An endless track for one of a cargo vehicle's four track units, on soil, stones and asphalt. 80 a year.

Wheels, from the sprocket's axis (x rearward, z up), with radius:

- sprocket (0, 0) 173
- idlers (-355, -305) and (460, -28), 115
- rollers (-145, -340), (55, -340), (255, -340) and (360, -212), 80

Interfaces:

- The sprocket is 80 thick, with 15 tapered gaps about 30 deep, rounded to 10.5 at the bottom. Its pitch is 74.6 mm at radius 178.
- All other wheels run in pairs; their inner faces are 55 either side of the middle and guide the belt.
- An endless aramid ply holds length and pitch: 240 wide, 2 thick, 2,685 round, with 36 cross rods of 4 mm.
- A cover rim stands 136 from the middle.
- Peak pull 3.1 kN; up to 5.4 kN of vehicle on one belt, pressing on 610 mm of ground.

The ply takes the pull, so the rubber only has to grip, drive and protect. Natural rubber resists tearing on stones. I bury the ply 5 mm under the inner face, because 173 + 5 = 178 mm is the radius at which the pitch fits the sprocket.

The belt is 250 wide and 10 thick. Inside stand 36 lugs, one at each cross rod: 28 high, 30 at the root, 8 mm tip radius, which leaves 2.5 mm in the gaps. They are 100 wide, so there is 5 mm of play to the wheels, and at full side play the belt still clears the cover by 6 mm. If one lug takes the whole pull, it shears at 3,100 / (30 x 100) = 1 MPa.

Outside are 72 cross ribs, 10 high, whole and split in turn.

It is pressed and cured in its running outline. Ribs and lugs run straight across, so the mould's halves slide off sideways; four segments form the ribs' gaps and draw out first. The ply prevents shrinkage, so the mould has true size.

The model, in FreeCAD:

```python
"""Track belt. From the sprocket's axis, x points rearward and y up (the brief's z); z runs across the belt from its middle."""

import math
import FreeCAD as App
import Part
from FreeCAD import Vector

AXLE_Z = 440
BELT_W, BELT_T = 250, 10
CORD, CORD_PLY = 5, (240, 2, 4)  # the cords lie so far under the inner face; the ply's width and thickness, and its cross rods
RIB_H, RIB_ROOT, RIB_TOP, RIB_GAP = 10, 11, 6, 70
LUGS, LUG_W, LUG_ROOT, LUG_H, LUG_R = 36, 100, 30, 28, 8
SPROCKET_R = 173
TEETH = 15
IDLER_R = 115
ROAD_R = 80
GROUND = BELT_T + RIB_H - AXLE_Z  # the inner face of the bottom run
FRONT_IDLER, UPPER_IDLER, RAISED_WHEEL = (-355, GROUND + IDLER_R), (460, -28), (360, -212)
ROAD_WHEELS = [(-145 + 200 * k, GROUND + ROAD_R) for k in range(3)]


def polar(r, degrees):
    return r * math.cos(math.radians(degrees)), r * math.sin(math.radians(degrees))


def prism(face, z, width):
    """A face in the XY plane, extruded across the belt from z."""
    return face.translated(Vector(0, 0, z)).extrude(Vector(0, 0, width))


def tangents(circles):
    """For circles (x, y, r) taken anticlockwise: the angle at which a taut band leaves each. A negative r presses in from outside."""
    return [math.degrees(math.atan2(b[1] - a[1], b[0] - a[0]) - math.acos((a[2] - b[2]) / math.dist(a[:2], b[:2]))) for a, b in zip(circles, circles[1:] + circles[:1])]


def band(circles, grow=0):
    """The face inside a taut band round the circles."""
    leave, edges = tangents(circles), []
    on = lambda c, a: Vector(c[0], c[1], 0) + Vector(*polar(c[2] + grow, a), 0)
    for k, c in enumerate(circles):
        sweep = (leave[k] - leave[k - 1]) % 360 - 360 * (c[2] < 0)
        edges.append(Part.Arc(on(c, leave[k - 1]), on(c, leave[k - 1] + sweep / 2), on(c, leave[k])).toShape())
        edges.append(Part.LineSegment(on(c, leave[k]), on(circles[(k + 1) % len(circles)], leave[k])).toShape())
    return Part.Face(Part.Wire(edges))


BELT_WHEELS = [(0, 0, SPROCKET_R), (*FRONT_IDLER, IDLER_R), (*ROAD_WHEELS[-1], ROAD_R), (*RAISED_WHEEL, ROAD_R), (*UPPER_IDLER, IDLER_R)]


def belt_stations(count):
    """Places at even steps along the belt's cords, on its inner face with y pointing outward. The first lies in a gap of the sprocket."""
    leave, runs = tangents(BELT_WHEELS), []
    for k, (x, y, r) in enumerate(BELT_WHEELS):
        sweep, after = (leave[k] - leave[k - 1]) % 360, BELT_WHEELS[(k + 1) % len(BELT_WHEELS)]
        runs += [(math.radians(sweep) * (r + CORD), (x, y, r), leave[k - 1], sweep), (math.sqrt(math.dist((x, y), after[:2]) ** 2 - (r - after[2]) ** 2), (x, y, r), leave[k], 0)]
    whole, first = sum(run[0] for run in runs), math.radians((4 * 360 / TEETH - leave[-1]) % 360) * (SPROCKET_R + CORD)
    stations = []
    for n in range(count):
        s = (first + whole * n / count) % whole
        for length, (x, y, r), start, sweep in runs:
            if s <= length:
                turn = App.Rotation(Vector(0, 0, 1), start + sweep * s / length - 90)
                at = App.Placement(Vector(x, y, 0), turn) * App.Placement(Vector(0 if sweep else -s, r, 0), App.Rotation())
                stations.append(at.toMatrix())
                break
            s -= length
    return stations


def lug_section():
    """A drive lug, hanging from y = 0."""
    flank = math.atan2(LUG_ROOT / 2, LUG_H - LUG_R) - math.asin(LUG_R / math.hypot(LUG_ROOT / 2, LUG_H - LUG_R))
    apex = LUG_H - LUG_R + LUG_R / math.sin(flank)
    half = (apex + CORD) * math.tan(flank)
    x, y = LUG_R * math.cos(flank), LUG_R - LUG_H - LUG_R * math.sin(flank)
    sides = Part.makePolygon([Vector(x, y, 0), Vector(half, CORD, 0), Vector(-half, CORD, 0), Vector(-x, y, 0)])
    tip = Part.Arc(Vector(-x, y, 0), Vector(0, -LUG_H, 0), Vector(x, y, 0)).toShape()
    return Part.Face(Part.Wire(sides.Edges + [tip]))


def make_belt_cord():
    """The endless ply that holds the belt's length and pitch. The mould grips it by a cross rod at each lug."""
    width, t, rod = CORD_PLY
    ply = prism(band(BELT_WHEELS, CORD + t / 2), -width / 2, width)
    ply = ply.cut(prism(band(BELT_WHEELS, CORD - t / 2), -width / 2, width))
    cross_rod = Part.makeCylinder(rod / 2, BELT_W, Vector(0, CORD, -BELT_W / 2))
    return ply.multiFuse([cross_rod.transformed(at) for at in belt_stations(LUGS)])


def make_track_belt():
    """Rubber over endless cords: whole and split cross ribs in turn outside, one row of drive lugs inside."""
    stations, ply = belt_stations(2 * LUGS), make_belt_cord()
    corners = [(-RIB_ROOT / 2, BELT_T - 1), (RIB_ROOT / 2, BELT_T - 1), (RIB_TOP / 2, BELT_T + RIB_H), (-RIB_TOP / 2, BELT_T + RIB_H)]
    rib = Part.Face(Part.makePolygon([Vector(x, y, 0) for x, y in corners + corners[:1]]))
    whole_rib = prism(rib, -BELT_W / 2, BELT_W)
    half_ribs = [prism(rib, z, (BELT_W - RIB_GAP) / 2) for z in (-BELT_W / 2, RIB_GAP / 2)]
    lug = prism(lug_section(), -LUG_W / 2, LUG_W)

    belt = prism(band(BELT_WHEELS, BELT_T), -BELT_W / 2, BELT_W)
    belt = belt.cut(prism(band(BELT_WHEELS), -BELT_W / 2, BELT_W))
    parts = [shape.transformed(at) for at in stations[::2] for shape in (whole_rib, lug)]
    parts += [shape.transformed(at) for at in stations[1::2] for shape in half_ribs]
    belt = belt.multiFuse(parts).removeSplitter()
    return belt.cut(ply)


result = make_track_belt()
Part.show(result)
```
